A screw jack stands in the middle of a vehicle's 6.35 mm steel deck and pushes a platform up. Two long ribs cross the deck on either side of it. This part stiffens the deck between them, on one side of the jack.

Datum: the jack's screw axis and the deck's top face.

- Long ribs: inner faces at X ±145.2 mm, 55 mm high, steel. The one at +X arches higher over the lift's drive, and is 85 mm high at Y 120.
- Jack's foot: reaches to Y 100.
- A cable conduit begins at Y 143. The part must stand between the two.
- Load: the jack can press down with 9.4 kN if the platform jams. This side's share is 3.9 kN, entering in equal halves at X ±45.
- Permanent part of the deck, painted with it.
- One per vehicle, 120 a year.

Between the long ribs the deck acts as a short beam, and a plate on edge is the lightest simple way to deepen it. The part is a plain rectangle of S235, 290.5 mm long, so it meets both ribs face to face and can be welded to them and to the deck.

It takes the full height of the rib at -X, 55 mm, which gives the weld there its greatest length. Each half of the 3.9 kN acts 100 mm from an end: 1,950 N × 0.1 m = 195 N·m. On a section of 6.35 × 55 mm that makes 61 MPa, without counting the deck plate's help. The 6.35 mm thickness also fits easily into the 43 mm between jack and conduit.

The rib is laser cut, which keeps its length close enough for tight weld gaps. It has no holes or cut-outs.

The part in CadQuery (millimetres):

```python
"""Short rib, drawn lying flat. X = 0 is in line with the jack's axis, Y = 0 is the edge that stands on the deck, and Z is the thickness.
On the deck, the middle of its thickness stands at Y 120 from the jack's axis."""

import cadquery as cq

PLATE_6 = 6.35
PLATE_10 = 9.53
RIB_X = 150
RIB_HEIGHT = 55

SHORT_RIB_LENGTH = 2 * RIB_X - PLATE_10

rib = cq.Workplane("XY").box(
    SHORT_RIB_LENGTH, RIB_HEIGHT, PLATE_6, centered=(True, False, False)
)

result = rib
```
